A pipette's tip is pushed off by a sleeve sliding on the nozzle. Heights in mm from the nozzle's end, on its axis.

Seated tip: collar 6.8 outside, 5.2 inside, top at 8.2. Stay at least 5 clear of it at rest. Nozzle: 5.3 across at 19, 7.0 at 22, then 0.65° a side up to a flange at 118.5 (0.8 fillet), which is the upper stop.

The drive's flat plate has its underside at 150. It moves 4 down while dosing, when the sleeve must not stir, and up to 21 down to eject. It can be reached only through 4 mm holes at (4, 8.6) and (-4, -8.6) in a frame between 121.5 and 126.

A return spring, 14.5 outside and 12.7 inside, stands on 84.5 and is 27 long at rest, giving 3.4 N and 0.38 N more per mm. A cap with a 12.4 hole surrounds the sleeve from 82.5 to 84.5.

The tip may need 20 N. Yearly need: 3,000.

The sleeve runs dry on the nozzle thousands of times, so it is acetal, moulded with the bore's taper as draft. The wall is 1.1 mm along the tapered body.

It hangs from height 16 up to the flange, 7.8 mm above the tip. The lip's bore is 5.7 mm: it clears the nozzle's neck and overlaps the 6.8 mm collar by 0.55 mm a side.

A yoke 16.5 mm across sits on the spring at 111.5. Two prongs rise 30.5 mm from it through the frame and end 5.5 mm below the plate, so blow-out leaves 1.5 mm of air. Each carries (20 + 6.4) / 2 = 13 N at release. They taper from 3.2 to 2.7 mm, and as free columns would buckle at about 26 N.

The top of the bore is bevelled to clear the flange's fillet. A narrow slot, 1.8 x 11, is cut by the mould's one slide.

CAD program (CadQuery, mm):

```python
"""Ejector sleeve. Its lower end is at z = 0, which at rest is 16 above the nozzle's end."""

from math import cos, radians, sin, tan
import cadquery as cq

NOZZLE_L = 121.5
STEM_R = 0.8
FLANGE_T = 3
PIN_DRAFT = 0.5
IDLE, EJECT, OVERRUN = 5.5, 14, 1.5  # down to the prongs, on with the sleeve, and to spare before the stop
EJECTED = -(IDLE + EJECT)
LOWEST = EJECTED - OVERRUN
SLEEVE_Z, SLEEVE_D, SLEEVE_DRAFT = 16, 9.5, 0.65
NOSE_D, NOSE_L, NOSE_R = 8.9, 4, 0.8
SLOT_W, SLOT_L, SLOT_Z = 1.8, 11, 12.5
SLEEVE_WALL, LIP_D, LIP_L = 1.1, 5.7, 2  # the lip meets the tip's collar
YOKE_Z, YOKE_T, YOKE_D, YOKE_EAR = 95.5, 2.5, 16.5, 5.5
PRONG_R, PRONG_ANGLE, PRONG_D = 9.5, 65, 3.2  # they pass beside the nozzle's flange
PRONGS = [(side * PRONG_R * cos(radians(PRONG_ANGLE)), side * PRONG_R * sin(radians(PRONG_ANGLE))) for side in (-1, 1)]
SLEEVE_L = NOZZLE_L - FLANGE_T - SLEEVE_Z
SHELF_T = 4.5
FOOT_H = 3
DECK_Z = NOZZLE_L + SHELF_T + FOOT_H - LOWEST


def flare(d, length, draft):
    """The radius of a drafted round of diameter d, a length further on."""
    return d / 2 + length * tan(radians(draft))


def turned(points):
    """An outline of (radius, z) revolved about z."""
    return cq.Workplane("XZ").polyline(points).close().revolve(360, (0, 0), (0, 1))


def eared(hub, ear, reach):
    """A flange outline: a hub joined by tangents to an ear at each side, along x."""
    lean = (hub - ear) / 2 / reach
    rise = (1 - lean**2) ** 0.5
    hub_x, hub_y = hub / 2 * lean, hub / 2 * rise
    ear_x, ear_y = reach + ear / 2 * lean, ear / 2 * rise
    return (
        cq.Workplane("XY")
        .moveTo(ear_x, -ear_y)
        .threePointArc((reach + ear / 2, 0), (ear_x, ear_y))
        .lineTo(hub_x, hub_y)
        .threePointArc((0, hub / 2), (-hub_x, hub_y))
        .lineTo(-ear_x, ear_y)
        .threePointArc((-reach - ear / 2, 0), (-ear_x, -ear_y))
        .lineTo(-hub_x, -hub_y)
        .threePointArc((0, -hub / 2), (hub_x, -hub_y))
        .close()
    )


def sleeve_bore():
    """As (radius, z); the bevel at the top clears the nozzle's fillet."""
    inside = SLEEVE_D - 2 * SLEEVE_WALL
    top = flare(inside, SLEEVE_L, SLEEVE_DRAFT)
    return [(LIP_D / 2, 0), (LIP_D / 2, LIP_L), (flare(inside, NOSE_L, SLEEVE_DRAFT), NOSE_L), (top, SLEEVE_L - STEM_R), (top + 0.6, SLEEVE_L)]


def sleeve_slot():
    return (
        cq.Workplane("XZ")
        .center(0, SLOT_Z)
        .rect(SLOT_W, SLOT_L)
        .extrude(SLEEVE_D)
        .edges("|Y")
        .fillet(SLOT_W / 3)
    )


deck, prong = YOKE_Z + YOKE_T, DECK_Z - IDLE - SLEEVE_Z - YOKE_Z - YOKE_T
widest = flare(SLEEVE_D, YOKE_Z, SLEEVE_DRAFT)
sleeve = turned([(0, 0), (NOSE_D / 2, 0), (flare(SLEEVE_D, NOSE_L, SLEEVE_DRAFT), NOSE_L), (widest, YOKE_Z), (widest + 0.4, deck),
                 (widest + 0.3, SLEEVE_L), (0, SLEEVE_L)])
sleeve = sleeve.faces("<Z").edges().fillet(NOSE_R)

# yoke for the spring, and two prongs that the drive's plate pushes
yoke = (
    eared(YOKE_D, YOKE_EAR, PRONG_R)
    .extrude(YOKE_T, taper=PIN_DRAFT)
    .rotate((0, 0, 0), (0, 0, 1), PRONG_ANGLE)
    .translate((0, 0, YOKE_Z))
)
sleeve = sleeve.union(yoke)
pin = turned([(0, 0), (PRONG_D / 2, 0), (flare(PRONG_D, 0.3 - prong, PIN_DRAFT), prong - 0.3),
              (flare(PRONG_D, -prong, PIN_DRAFT) - 0.3, prong), (0, prong)])
for x, y in PRONGS:
    sleeve = sleeve.union(pin.translate((x, y, deck)))

sleeve = sleeve.cut(turned([(0, 0), *sleeve_bore(), (0, SLEEVE_L)]))
sleeve = sleeve.cut(sleeve_slot())

result = sleeve
```
